A pallet truck's steered drive wheel hangs from this part, which passes up to 9 kN of wheel load into the frame. Measured from the steering axis, with x toward the drive end, the frame wall's face is at x = -150, two 20 mm ribs stand underneath at y = ±192.5, and 8 mm tie plates meet it at y = ±310 as far as x = 20. It must centre a 250 mm slewing ring with six M10 threads on a 226 mm circle, let a 180 mm motor flange through, and place a steering motor and an encoder, each on a 46 mm spigot, 150 mm from the axis at ±118.8°, where module 2.5 gears mesh with 0.3 mm of backlash; four M6 screws on a 68 mm square, two of its sides parallel to the line from the axis, hold the motor, at +118.8°, and two M5 screws 70 mm apart, across that line, the encoder, at -118.8°; a hood fastens at x = 102, y = ±250, 15 mm above the plate's underside, cables pass at x = 30, y = ±270, and the yearly need is 150.

The gears decide how this is made. With 0.3 mm of backlash, the ring's seat and both 46 mm pilots must keep their distances after welding. So the blank is laser-cut from 25 mm S355 and welded in, and then seat and pilots are machined in one set-up. Four 6.6 mm holes let it be clamped for that.

The ring sits in a recess 250 mm across and 5 deep, held by six screws from above. The 190 mm bore leaves 5 mm round the motor flange.

For thickness, I treat the 9 kN as a point load midway between the ribs: 9 kN x 385 mm / 4 = 866 Nm. Through the bore, where only 94 mm of plate is left and most of that is thinned by the recess, this gives about 140 MPa. A 15 mm plate would reach about 470, over the steel's yield.

The hood's M6 threads go into the edge at the drive end, and two 26 mm holes pass the cables.

CAD program (CadQuery, mm):

```python
"""Drive plate. Here the steering axis is at x = 570, y = 0, and the plate's underside at z = 0."""

import math
import cadquery as cq

SIDES = (-1, 1)  # near, far
PITCH = {3: 0.5, 4: 0.7, 5: 0.8, 6: 1, 8: 1.25, 10: 1.5, 12: 1.75}
CLEAR = {3: 3.4, 4: 4.5, 5: 5.5, 6: 6.6, 8: 9, 10: 11, 12: 13.5}
LOOM_WAY = 26
WALL_X = 420
PLATE_T, PLATE_W, PLATE_WING_X, PLATE_BORE, RING_SEAT = 25, 620, 590, 190, 5
STEER_X = 570
MODULE = 2.5
GEAR_TEETH = 100
PINION_TEETH = 20
RING_D = 250
RING_PCD = 226
MESH_R, MESH_ANGLE = MODULE * (GEAR_TEETH + PINION_TEETH) / 2, 126 - 7.2
MESH_PILOT = 46
GEARHEAD_HOLES = 68
HOLDER_HOLES = 70
HOOD_SEAT = (672, 250, 15)


def ring(pcd, count, start=0):
    return [(pcd / 2 * math.cos(a := math.radians(start + k * 360 / count)), pcd / 2 * math.sin(a)) for k in range(count)]


def grid(size, middle=(0, 0)):
    return [(middle[0] + a * size[0] / 2, middle[1] + b * size[1] / 2) for a in SIDES for b in SIDES]


def placed(place, points):
    return [(place * cq.Location((*p, 0))).toTuple()[0][:2] for p in points]


def tapped(d, depth, origin):
    """A blind thread toward -x, with its core hole three pitches deeper."""
    pitch = PITCH[d]
    core, end = round(d - pitch, 1) / 2, -depth - 3 * pitch
    profile = [(0, 0), (0, d / 2), (-depth, d / 2), (-depth, core), (end, core), (end - 0.6 * core, 0)]
    return cq.Workplane("XY", origin=origin).polyline(profile).close().revolve(360, (0, 0, 0), (1, 0, 0))


MESHES = [(STEER_X + MESH_R * math.cos(math.radians(MESH_ANGLE)), s * MESH_R * math.sin(math.radians(MESH_ANGLE))) for s in SIDES]  # encoder, motor
RING_SCREWS = [(STEER_X + x, y) for x, y in ring(RING_PCD, 6, 30)]
GEARHEAD_PLACE = cq.Location((*MESHES[1], 0), (0, 0, 1), MESH_ANGLE)
ENCODER_PLACE = cq.Location((*MESHES[0], 0), (0, 0, 1), -MESH_ANGLE)
GEARHEAD_SCREWS = placed(GEARHEAD_PLACE, grid((GEARHEAD_HOLES, GEARHEAD_HOLES)))
HOLDER_SCREWS = placed(ENCODER_PLACE, ring(HOLDER_HOLES, 2, 90))
SCANNER_WAY = (600, 300)
PLATE_WAYS = [(SCANNER_WAY[0], s * (SCANNER_WAY[1] - 30)) for s in SIDES]
PLATE_CLAMPS = grid((190, 460), (545, 0))  # they hold the drive plate on the mill

# the outline's far half; a corner (x, y, r) is rounded
x, y, z = HOOD_SEAT
half = [(WALL_X, PLATE_W / 2), (PLATE_WING_X + 15, PLATE_W / 2, 15), (x, y + 25, 8), (x, y - 25), (STEER_X + 134, 60, 200)]
corners = half + [(c[0], -c[1], *c[2:]) for c in reversed(half)]

part = cq.Workplane("XY").polyline([c[:2] for c in corners]).close().extrude(PLATE_T)
for corner in corners:
    if len(corner) == 3:
        u, v, r = corner
        part = part.edges(cq.selectors.NearestToPointSelector((u, v, PLATE_T / 2))).fillet(r)

for d, centres in [
    (PLATE_BORE, [(STEER_X, 0)]),
    (MESH_PILOT, MESHES),
    (CLEAR[10], RING_SCREWS),
    (6, GEARHEAD_SCREWS),
    (5, HOLDER_SCREWS),
    (LOOM_WAY, PLATE_WAYS),
    (CLEAR[6], PLATE_CLAMPS),
]:
    part = part.cut(cq.Workplane("XY").pushPoints(centres).circle(d / 2).extrude(PLATE_T))

# it centres the slewing ring, and is bored on the welded frame, in one set-up with both pilots
part = part.cut(cq.Workplane("XY").center(STEER_X, 0).circle(RING_D / 2).extrude(RING_SEAT))

for s in SIDES:
    part = part.cut(tapped(6, 14, (x, s * y, z)))

result = part
```
